- Closes the service opening above the cable couplers in a vacuum robot's hub.
- Air at 0.1 MPa below, high vacuum above, so pressure pushes the hatch off its seat.
- Datum: the centre of the opening, which is 196 mm across, in a flat aluminium seat.
- The seat holds an O-ring of 3 mm cord and 210 mm mean diameter, and has M6 threads at x = ±96, y = ±94.
- A rib stands across the seat at x = 125 mm; pockets in the seat begin at x = ±130.
- It is taken off by hand, from above.
- 30 a year.

Pressure acts as far as the O-ring: 0.101 MPa on a 210 mm circle lifts with 3.5 kN, under 0.9 kN for each of the four M6 screws.

The hatch must stay flat, or the ring loses its squeeze. Held only at its four corners, 10 mm of aluminium lifts by an estimated 0.3 mm at the ring, midway between screws, at about 30 MPa. The ring is squeezed by 0.7 mm, so it should still seal; a leak test has to confirm it.

A rectangle of 230 x 226 mm puts the screws in the corners, outside the ring, where their holes cannot leak. It leaves 10 mm to the rib.

I cut it from 6061 tooling plate, which comes flat enough to seal as it is. So only the outline, with 15 mm corners, and four plain holes are milled. The groove is in the seat, which leaves this face smooth and easy to wipe. It stays bare: an anodised coat is porous, and would give off water in the vacuum.

CAD program (FreeCAD, mm):

```python
"""Beam hatch."""

import FreeCAD as App
import Part
from FreeCAD import Vector


def grid(xs, ys):
    return [(x, y) for x in xs for y in ys]


def both(*values):
    return [sign * v for v in values for sign in (-1, 1)]


CLEARANCE = {3: 3.4, 4: 4.5, 5: 5.5, 6: 6.6, 8: 9, 10: 11, 12: 13.5, 16: 17.5}
HATCH = (230, 226, 15)
HATCH_T = 10
HATCH_SCREWS = grid(both(96), both(94))


def up(z, points=((0, 0),)):
    return [Vector(x, y, z) for x, y in points]


def drill(shape, places, d, depth):
    """Plain holes; a tapped hole is drawn at its major diameter."""
    holes = [Part.makeCylinder(d / 2, depth, p - Vector(0, 0, depth)) for p in places]
    return shape.cut(holes)


def screw_holes(shape, places, m, depth):
    return drill(shape, places, CLEARANCE[m], depth)


def make_beam_hatch():
    length, width, radius = HATCH
    hatch = Part.makeBox(length, width, HATCH_T, Vector(-length / 2, -width / 2, 0))
    corners = [
        e
        for e in hatch.Edges
        if abs(e.BoundBox.ZLength - HATCH_T) < 0.01 and abs(e.CenterOfMass.z - HATCH_T / 2) < 0.01
    ]
    hatch = hatch.makeFillet(radius, corners)
    return screw_holes(hatch, up(HATCH_T, HATCH_SCREWS), 6, HATCH_T)


result = make_beam_hatch()
Part.show(result)
```
